- Job: hold a resolver's stator in its recess at the back of a servo motor. Until the screws are tight, the stator must turn freely by hand, to set its zero.
- The stator has a rim 37 across; the case behind the rim is 34.6 across and stands through the clamp.
- The rim stands 0.25 proud of the machined seat around it. The seat is 43 across, with a boss round each thread; wires and a plug lie outside a circle of 54.
- Three M3 threads in the seat, on a radius of 22.5, at 15°, 135° and 255°.
- Vibration of a robot arm, about 100 °C, no service.
- Needed: 10,000 a year.

The clamp has to stay sprung on the rim through vibration and heat, whatever the small errors in height. A flat ring of stainless spring steel 301, 0.8 thick, does this with no separate springs, and it is stamped in one progressive die.

The ring is 53 across, inside the 54 that the wires leave. Its 38.4 bore clears the rim. Three tabs, 5 wide, reach in to a radius of 17.45. They cover about 1 mm of the rim and, with the ring centred, stand 0.15 off the case. The screw holes let the ring shift by 0.2, so a tab can touch the case; while the screws are loose the ring then moves aside, and the stator still turns.

Each tab lies midway between two screws, at 75°, 195° and 315°. There the ring is free to give. As the screws pull it flat on the seat, the rim holds each tab up by 0.25, and that bend is the clamping force.

Nothing on the ring engages the stator's angle, so the zero can be set anywhere in the turn. The 3.4 mm holes clear the M3 screws.

The model, in CadQuery:

```python
"""Resolver clamp. Screwed flat on its bosses; a tab midway between each two screws presses the resolver's rim."""

import math
import cadquery as cq

CLEARANCE = {2: 2.3, 3: 3.4, 4: 4.5}
CLAMP_T, CLAMP_D, CLAMP_PCR, CLAMP_ANGLES = 0.8, 53, 22.5, (15, 135, 255)
CLAMP_BORE, CLAMP_TAB_W, CLAMP_TAB_AT = 38.4, 5, 17.45


def polar(radius, degrees):
    return radius * math.cos(math.radians(degrees)), radius * math.sin(math.radians(degrees))


def circle_of(radius, angles):
    return [polar(radius, a) for a in angles]


clamp = (
    cq.Workplane("XY")
    .circle(CLAMP_D / 2)
    .circle(CLAMP_BORE / 2)
    .pushPoints(circle_of(CLAMP_PCR, CLAMP_ANGLES))
    .circle(CLEARANCE[3] / 2)
    .extrude(CLAMP_T)
)

tab = (
    cq.Workplane("XY")
    .box(4, CLAMP_TAB_W, CLAMP_T, centered=(True, True, False))
    .edges("|Z")
    .fillet(CLAMP_T)
    .translate((CLAMP_TAB_AT + 2, 0, 0))
)
for angle in CLAMP_ANGLES:
    clamp = clamp.union(tab.rotate((0, 0, 0), (0, 0, 1), angle + 180))

result = clamp
```
